A servo opens and shuts the fertiliser gate of a spreading drone through this gear. The servo turns 270 degrees and gives 2 N m; the gate needs 90 degrees.

- Gate: a toothed ring, module 1.5, 20 degrees, 78 teeth, 4 mm thick, free to rise 0.5 mm along its axis. Its axis lies 78 mm from the servo's.
- Servo shaft: 6 mm with a flat 2.4 mm from its centre. The flat is 5 mm long and starts level with the gate's upper face; an M3 screw and washer close the end.
- Granules and corrosive dust fall on the teeth, and the gear is rinsed daily.
- 2,000 a year.

Three servo turns to one of the gate call for 26 teeth, and 1.5 x (78 + 26) / 2 gives the 78 mm between axes.

At 2 N m the teeth push with 2 / 0.0195 = 103 N. The gear is 5 mm thick, the full length of the shaft's flat, so at least 3.5 mm of tooth stays in mesh wherever the gate floats. That gives about 70 MPa at the tooth's root, counting the 0.25 mm by which each tooth is thinned, well below the 205 MPa at which stainless 304 yields. I choose that steel for the wet fertiliser, not for strength.

The blank and its D-shaped hole are cut by laser and the teeth hobbed; then the gear is tumbled and passivated. The hole is 6.1 mm with its flat at 2.45 mm, a slip fit on the shaft. Each tooth is 0.25 mm thinner than nominal, which leaves dust somewhere to go.

The part in CadQuery (millimetres):

```python
"""Gate pinion."""

import math
import cadquery as cq

MODULE = 1.5
PINION_TEETH = 26
BACKLASH = 0.25
PINION_T = 5


def polar(r, degrees):
    return (r * math.cos(math.radians(degrees)), r * math.sin(math.radians(degrees)))


def spur_gear(teeth, first):
    """A 20 degree involute gear, each flank an arc; the first tooth points along that angle."""
    pitch = MODULE * teeth / 2
    base, root, tip = pitch * math.cos(math.radians(20)), pitch - 1.25 * MODULE, pitch + MODULE
    involute = lambda r: math.degrees(math.tan(a := math.acos(min(base / r, 1))) - a)
    half = lambda r: 90 / teeth - math.degrees(BACKLASH / 2 / pitch) + involute(pitch) - involute(r)
    profile = cq.Workplane("XY").moveTo(*polar(root, first - half(root)))
    for k in range(teeth):
        middle = first + 360 * k / teeth
        profile = (
            profile
            .threePointArc(polar(pitch, middle - half(pitch)), polar(tip, middle - half(tip)))
            .lineTo(*polar(tip, middle + half(tip)))
            .threePointArc(polar(pitch, middle + half(pitch)), polar(root, middle + half(root)))
        )
        if k < teeth - 1:
            profile = profile.lineTo(*polar(root, middle + 360 / teeth - half(root)))
    return profile.close()


def make_gate_pinion():
    bore, flat = 3.05, 2.45  # the flat of the servo's 6 mm D shaft
    y = math.sqrt(bore**2 - flat**2)
    return (
        spur_gear(PINION_TEETH, 270 + 180 / PINION_TEETH)
        .moveTo(flat, y)
        .threePointArc((-bore, 0), (flat, -y))
        .close()
        .extrude(PINION_T)
    )


result = make_gate_pinion()
```
